- Stops water and grit thrown up by a drive wheel from reaching open electronics inside a robot's base.
- Datum: top of the floor plate, at the centre of the wheel's opening, which is 186 mm long and 82 mm wide.
- Wheel: 170 mm diameter, axle 10 mm below the datum, reaching 36 mm inboard and outboard.
- The axle moves on a rocker: up to 4.4 mm up, 4 mm down and 5 mm forward or back.
- A brake of 94 mm diameter sits on the same axle, from 36.5 mm inboard onward, and moves with it.
- A converter stands on the plate from 115 mm behind the datum. The body's skin is 63.5 mm outboard.
- No load but spray and small stones.
- The same piece should serve left and right; 240 a year.

With no load to carry, 1 mm sheet is enough. Wet tyres rule out bare steel, and galvanised sheet needs no coat after cutting.

The arch is a folded box, 186 x 82 mm inside and 100 mm high, the size of the opening it covers. That leaves 5 mm beside the wheel and a little over 3 mm at the ends with the rocker at its limit.

The inboard wall has to let the brake through. The brake's top rises to 37 + 4.4 = 41.4 mm above the plate, so this wall is open up to 46 mm there. The outboard wall runs down to 0.5 mm above the plate.

If the inboard wall ended at 46 mm along its whole length, spray would pass through a gap at least 45 mm wide both ahead of the brake and behind it. So this wall too runs down to 0.5 mm above the plate, with a round cut of 56 mm radius about the axle's place at rest. The brake moves by up to 6.5 mm, so 56 - 47 - 6.5 = 2.5 mm stays clear. At rest 9 mm stays open round the brake; whether spray still comes through there has to be tried on a wet floor.

The folds leave the four upright corners open by 2.8 mm, as the walls stop 2 mm short of them. Water would come through there too, so the corners are degreased after folding and closed with seam sealant from top to bottom.

Two feet with four 5 mm holes take M4 screws. They end 110 mm from the centre, clear of the converter. Front and back are alike, so the piece turned round fits the other side.

The model, in CadQuery:

```python
"""Wheel arch. It is meant to keep what the tyre throws off the electrics. z = 0 on the floor plate, +y outboard; the inboard wall is cut out round the brake."""

import cadquery as cq

SIDES = -1, 1
WHEEL_D = 170
WHEEL_W = 64
HUB_DOME = 8
ARCH_L, ARCH_W, ARCH_H, ARCH_T, ARCH_FOOT = WHEEL_D + 16, WHEEL_W + HUB_DOME + 10, 100, 1, 17
AXLE_DROP = 10  # from the plate's top to the axle at rest
BRAKE_D, BRAKE_ROOM = 94, 9  # the brake moves by up to 6.5 mm with the rocker
ARCH_HOLES = [(i * (ARCH_L / 2 + 10), s * 22) for i in SIDES for s in SIDES]
LEAD_IN = 0.5


def bent(corners, t, r):
    """Section of a bent sheet. The metal lies left of the corners; r is the inside radius."""
    points = [cq.Vector(*c) for c in corners]
    ways = [(b - a).normalized() for a, b in zip(points, points[1:])]
    normals = [cq.Vector(-w.y, w.x) for w in ways]
    mitres = [normals[0], *((a + b) * (1 / (1 + a.dot(b))) for a, b in zip(normals, normals[1:])), normals[-1]]
    others = [p + m * t for p, m in zip(points, mitres)]
    turns_left = [a.cross(b).z > 0 for a, b in zip(ways, ways[1:])]
    section = cq.Sketch().polygon([*points, *others[::-1], points[0]])
    for point, other, left in zip(points[1:], others[1:], turns_left):
        for corner, radius in (point, r + t * left), (other, r + t * (not left)):
            section = section.reset().vertices(cq.selectors.NearestToPointSelector(corner.toTuple())).fillet(radius)
    return section.reset()


x, y, relief = ARCH_L / 2, ARCH_W / 2, 2 * ARCH_T  # the corners are closed with seam sealant after folding
ends = (
    cq.Workplane("XZ")
    .placeSketch(bent([(-x - ARCH_FOOT, 0), (-x, 0), (-x, ARCH_H), (x, ARCH_H), (x, 0), (x + ARCH_FOOT, 0)], ARCH_T, ARCH_T))
    .extrude(y - relief, both=True)
)
walls = (
    cq.Workplane("YZ")
    .placeSketch(bent([(-y, LEAD_IN), (-y, ARCH_H), (y, ARCH_H), (y, LEAD_IN)], ARCH_T, ARCH_T))
    .extrude(x - relief, both=True)
)
# the brake passes through the inboard wall
brake = (
    cq.Workplane("XZ", origin=(0, -y, -AXLE_DROP))
    .circle(BRAKE_D / 2 + BRAKE_ROOM)
    .extrude(2 * ARCH_T, both=True)
)
holes = cq.Workplane("XY").pushPoints(ARCH_HOLES).circle(5 / 2).extrude(2 * ARCH_T, both=True)

result = ends.union(walls).cut(brake).cut(holes)
```
